- In a cabinet's machine bay, keeps the condenser's intake air apart from its hot exhaust.
- Datum: deck top, mid-width, cabinet front.
- Side skins: 748 mm apart inside. Their intake vents end 387.5 mm from the front and the exhaust vents begin at 430.5 mm.
- Deck: has upturned side flanges, 744 mm apart inside and 18 mm high.
- Lid: underside 325.5 mm up. Along each side it rests on a ledge 24 mm wide that hangs down to 301.5 mm.
- Condenser: intake face 200 x 200 mm, its middle 73 mm right and 110 mm up, 398 mm from the front. A foam strip 9 mm thick when squeezed seals it to this part.
- Three cable runs in grommets for 30 mm holes: 25 mm up, at 215 and 130 mm left and 280 mm right.
- Load: fan pressure only. Warm, dry air.
- Quantity: 200 a year.

Only a light pressure difference acts here, so one sheet of 1 mm stainless 304 is enough, laser-cut with its openings and folded twice.

The sheet stands 388 mm from the front. That puts it just behind the last intake vent and leaves 9 mm to the condenser for the foam strip. Its side flanges are 20 mm deep and turned rearward, so they end at 408 mm, clear of the exhaust vents, and lie on the skins for welding.

The flanges run only from 20 to 297 mm up, which clears the deck's flanges below and the lid's ledges above. Outside that range the sheet narrows to 740 mm. It is 321 mm high and passes under the ledges with 3.5 mm to spare. This leaves a 4.5 mm slit under the lid, where a little warm air can return.

The model, in FreeCAD:

```python
"""Air divider. Parts the condenser's intake, where the electrics stand, from its hot exhaust.

The origin is on the deck's top at mid-width, but y counts from the sheet's front face, 388 mm behind the cabinet front.
"""

import FreeCAD as App
import Part
from FreeCAD import Vector

T = 1  # the usual folded sheet; inside radii are one thickness
WIDTH = 750
TOP_Z = 1955
DECK_T = 2
DECK_Z = 1630
LEDGE = 24
FLANGE = 20
UNIT_X = 73
CORE = 200
CORE_Z = 110
WIRE_X = -130, -215, 280
WIRE_Z = 1655
GROMMET_D = 30


def upright_edges(shape, y):
    """The edges along z that stand at this y."""
    return [e for e in shape.Edges
            if e.BoundBox.ZLength > 1 and abs(e.CenterOfMass.y - y) < 0.01]


def channel(width, height, length, t=T):
    """Folded sheet with its web on y = 0 and its flanges towards +y."""
    outside = Part.makeBox(width, height, length, Vector(-width / 2, 0, 0))
    inside = Part.makeBox(width - 2 * t, height, length, Vector(-width / 2 + t, t, 0))
    sheet = outside.cut(inside)
    sheet = sheet.makeFillet(t, upright_edges(sheet, t))
    return sheet.makeFillet(2 * t, upright_edges(sheet, 0))


height = TOP_Z - DECK_Z - 4
divider = channel(WIDTH - 2 * T, FLANGE, height - LEDGE - FLANGE)
divider.translate(Vector(0, 0, FLANGE))

web_width = WIDTH - 2 * T - 4 * DECK_T
web = Part.makeBox(web_width, T, height, Vector(-web_width / 2, 0, 0))
divider = divider.fuse(web).removeSplitter()

openings = [Part.makeBox(CORE, 3 * T, CORE, Vector(UNIT_X - CORE / 2, -T, CORE_Z - CORE / 2))]
for x in WIRE_X:
    openings.append(Part.makeCylinder(GROMMET_D / 2, 3 * T, Vector(x, -T, WIRE_Z - DECK_Z), Vector(0, 1, 0)))

result = divider.cut(openings).removeSplitter()
Part.show(result)
```
